- Function: with a machined back plate, two of these hold a vertical lift's top and bottom plates apart and parallel.
- Datum: the lift's column axis, z 0 at the top plate's underside; mm.
- The plates' facing sides are at z 0 and −335. The back plate between them is equally long.
- Rod axes: x ±55, y −55. Both plates are 10 thick there, with 6.6 holes for M6 screws 20 long.
- A carriage moves past the rod at x +55. Its corner is cut away there, in an open notch of radius 9 about the rod's axis.
- Worst load: the drive runs into an end stop and pulls the plates apart with 1200 N, off centre. One rod may take nearly all of it.
- Enclosed, dry, in a cleanroom machine.
- Needed: 40 a year.

What matters here is length: a rod that differs from the back plate tilts the plates and binds the lift. So I face both ends of a bright 6061-T6 bar to the measured length of its own back plate, nominally 335 mm, and leave its outside as drawn. A plain 335 may come out 0.5 mm long or short, which is too much: I have both rods of a lift matched to its back plate within 0.02 mm, measured side by side, and kept with it as a set.

At 16 mm across, the rod clears the carriage's notch of radius 9 by 1 mm.

The weakest section is at the threads. There 1200 N on π/4 × (16² − 6²) = 173 mm² gives 7 MPa. Over its length the rod stretches about 0.03 mm, which the guides do not notice.

Each end has an M6 thread 12 mm deep, with its core hole 3 mm deeper. The screws reach 10 mm in, so they never bottom. Small 0.5 mm chamfers keep burrs off the outer rims of the seating faces. The thread mouths are countersunk to 6.5 mm, because at a sharp mouth the tap's burr may hold the plate off. The plates' holes are 6.6, so this takes nothing from the seat.

The part in FreeCAD (millimetres):

```python
"""Tie rod, drawn on its own axis. Its lower end is z 0 here, which is z -335 in the brief."""

import FreeCAD as App
import Part
from FreeCAD import Vector

UP, DOWN = Vector(0, 0, 1), Vector(0, 0, -1)
PITCH = {3: 0.5, 4: 0.7, 5: 0.8, 6: 1, 8: 1.25, 12: 1.75}
LEAD_IN = 0.5  # the usual chamfer

SPINE_L = 335  # nominal: both rods are faced to match their own back plate within 0.02
TIE_D = 16
END_THREAD = 12
MOUTH_D = 6.5  # just inside the plates' holes of 6.6


def drill(shape, places, across, depth):
    holes = [Part.makeCylinder(across / 2, depth, point, way * -1) for point, way in places]
    return shape.cut(holes)


def tap(shape, places, size, depth):
    """A blind metric thread, with its core hole three pitches deeper."""
    shape = drill(shape, places, size, depth)
    return drill(shape, places, size - PITCH[size], depth + 3 * PITCH[size])


def countersink(shape, places, across):
    """A 90 degree countersink, this wide at the face, takes off the tap's burr."""
    cones = [Part.makeCone(across / 2, 0, across / 2, point, way * -1) for point, way in places]
    return shape.cut(cones)


def rod(across, z0, z1, edge=LEAD_IN):
    bar = Part.makeCylinder(across / 2, z1 - z0, Vector(0, 0, z0))
    rims = [e for e in bar.Edges if isinstance(e.Curve, Part.Circle)]
    return bar.makeChamfer(edge, rims)


across = TIE_D
z0 = 0
z1 = SPINE_L
thread = END_THREAD

post = rod(across, z0, z1)
ends = [(Vector(0, 0, z1), UP), (Vector(0, 0, z0), DOWN)]
post = tap(post, ends, 6, thread)
post = countersink(post, ends, MOUTH_D)

result = post
Part.show(result)
```
